- The hub of a compass needle. It joins needle and jewel, and finds the pivot's point again after the compass has been upside down.
- Heights are from the needle's underside.
- The needle is hard steel, 0.5 mm thick, with a 4.3 mm hole.
- The jewel is glass, 2 mm across and 1.5 mm high, cemented in. Its lower face sits at 1.3 mm, with an 80° vee 0.7 mm deep and 1.27 mm wide at the mouth.
- The pivot tapers from a fine point to 2 mm across, 4 mm lower down. The needle must rock 8° on it.
- The glass cover is at 4.2 mm. The hub may rise about 1 mm before touching it, not much more.
- A lifting eye with a 3.6 mm hole and a 6 mm rim pushes from below with about 3.5 N.
- Total moving mass should stay near 1 g. Non-magnetic.
- 1,200 a year.

Hard steel cannot be formed over the hub, so the hub is formed over the needle. It is turned from C260 brass, which bears staking. A 4.2 mm spigot passes through the needle's hole and is spread to a flange 5 mm across and 0.4 mm thick underneath. That flange is also the flat that the lifting eye pushes on.

The body is 5.5 mm across and ends at 3.1 mm, 1.1 mm under the glass. Its top edge has a 1.3 mm radius.

The jewel's seat is bored from above, 0.05 mm wider than the jewel for cement, and ends on a shoulder at 1.3 mm.

From below, a 60° cone narrows from 2.9 mm to a 1.1 mm throat. The throat is smaller than the jewel's mouth, so the point meets no ledge on its way back into the vee. From flange to the vee's bottom is 2.4 mm, over twice the possible lift, so the point never leaves the hub.

The part in CadQuery (millimetres):

```python
"""Needle cap."""

from math import radians, tan
import cadquery as cq

BASE_Z = 19
BASE_T = 2
DECK = BASE_Z + BASE_T
STRIP_T = 0.8
DIAL_TOP = DECK + STRIP_T
PIVOT_H = 6.5
CAP_D, CAP_H = 5.5, 2.6
THROAT_D, THROAT_L, CONE_ANGLE = 1.1, 0.1, 60  # one steep cone leads the point back into the jewel
SPIGOT_D, FLARE_D, FLARE_H = 4.2, 5, 0.4
JEWEL_D = 2
JEWEL_GAP = 0.05
VEE_DEPTH = 0.7
NEEDLE_Z = 26.3
NEEDLE_T = 0.5
JEWEL_Z = DIAL_TOP + PIVOT_H - VEE_DEPTH - NEEDLE_Z

top, throat, seat = NEEDLE_T + CAP_H, JEWEL_Z - THROAT_L, (JEWEL_D + JEWEL_GAP) / 2
mouth = THROAT_D / 2 + (throat + FLARE_H) * tan(radians(CONE_ANGLE / 2))
cap = (
    cq.Workplane("XZ")
    .moveTo(mouth, -FLARE_H)
    .lineTo(FLARE_D / 2, -FLARE_H)  # staked under the needle
    .lineTo(FLARE_D / 2, 0)
    .lineTo(SPIGOT_D / 2, 0)
    .lineTo(SPIGOT_D / 2, NEEDLE_T)
    .lineTo(CAP_D / 2, NEEDLE_T)
    .lineTo(CAP_D / 2, top - CAP_H / 2)
    .tangentArcPoint((-CAP_H / 2, CAP_H / 2))
    .lineTo(seat, top)
    .lineTo(seat, JEWEL_Z)
    .lineTo(THROAT_D / 2, JEWEL_Z)
    .lineTo(THROAT_D / 2, throat)
    .close()
    .revolve(360, (0, 0, 0), (0, 1, 0))
)

result = cap
```
